The back wall of a robot's hollow column is 6 mm steel with windows 240 mm wide and 250 mm high, and two of these must be closed for good against wood dust. The closure goes on from the inside while the wall is still loose on the bench, and it may not project through the window. Inside the finished column a counterweight travels up and down past it, 19 mm from the wall's inner face. It carries no load beyond a knock from outside, will be painted with the column, and is needed 120 times a year.

A flat sheet over the window would close it, but a thin one that size drums and dents. I fold a shallow tray from 2 mm DC01, which bends cleanly to an inside radius of 2 mm. Its four flanges stiffen the edges.

The tray is 244 x 254 mm outside, so the insides of its flanges line up with the window's edges and leave no step. The recess still has a sill 14 mm deep at its foot, where dust settles and has to be wiped off. The flange edges butt on the wall's inner face and are welded there, out of sight. The depth is 10 mm: the counterweight passes at 19 mm, so 9 mm stay free. From outside, the floor lies 14 mm behind the wall's face. The corners are relieved so that neighbouring flanges fold without tearing. Folding alone would leave all four open to dust: each has a notch of 5 x 5 mm in the floor, 6 mm high, and above it a slit of 0.4 mm up to the wall. So before the tray goes on the wall, I have each corner filled with weld over its full 10 mm, against a copper backing inside, and ground flush outside, which keeps the 9 mm free. The seam on the wall then runs all round.

CAD program (CadQuery, mm):

```python
"""Panel."""

import cadquery as cq

BACK_T = 6
PANEL_W = 240
PANEL_H = 250
PANEL_DEEP = 14
SHEET_T, SHEET_R = 2, 2


def folded(across, deep, t, r, plane, length):
    """Sheet of thickness t folded up at both sides of a floor, bent at the inside radius r, centred along the plane's normal."""
    edge, bend = across / 2, t + r
    return (
        cq.Workplane(plane)
        .moveTo(-edge, deep)
        .lineTo(-edge, bend)
        .tangentArcPoint((bend, -bend))
        .lineTo(edge - bend, 0)
        .tangentArcPoint((bend, bend))
        .lineTo(edge, deep)
        .lineTo(edge - t, deep)
        .lineTo(edge - t, bend)
        .tangentArcPoint((-r, -r))
        .lineTo(bend - edge, t)
        .tangentArcPoint((-r, r))
        .lineTo(t - edge, deep)
        .close()
        .extrude(length / 2, both=True)
    )


def tray(w, h, deep):
    """Four flanges folded up from a floor on z = 0, with relieved corners."""
    t, bend = SHEET_T, SHEET_T + SHEET_R
    floor = cq.Workplane("XY").box(w - 2 * bend, h - 2 * bend, t, centered=(True, True, False))
    upper = cq.Workplane("XY", origin=(0, 0, bend + 2))
    sides = (
        upper.pushPoints([(-(w - t) / 2, 0), ((w - t) / 2, 0)])
        .rect(t, h - 2 * (t + 0.3))
        .extrude(deep - bend - 2)
    )
    ends = (
        upper.pushPoints([(0, -(h - t) / 2), (0, (h - t) / 2)])
        .rect(w - 2 * (t + 0.3), t)
        .extrude(deep - bend - 2)
    )
    return (
        folded(w, deep, t, SHEET_R, "XZ", h - 2 * (bend + 1))
        .union(folded(h, deep, t, SHEET_R, "YZ", w - 2 * (bend + 1)))
        .union(floor)
        .union(sides)
        .union(ends)
    )


def make_panel():
    """Welded behind a window of the back wall."""
    # Its corners are drawn as folded; they are filled with weld and ground flush, and the seam on the wall runs all round
    return tray(PANEL_W + 2 * SHEET_T, PANEL_H + 2 * SHEET_T, PANEL_DEEP + SHEET_T - BACK_T)


result = make_panel()
```
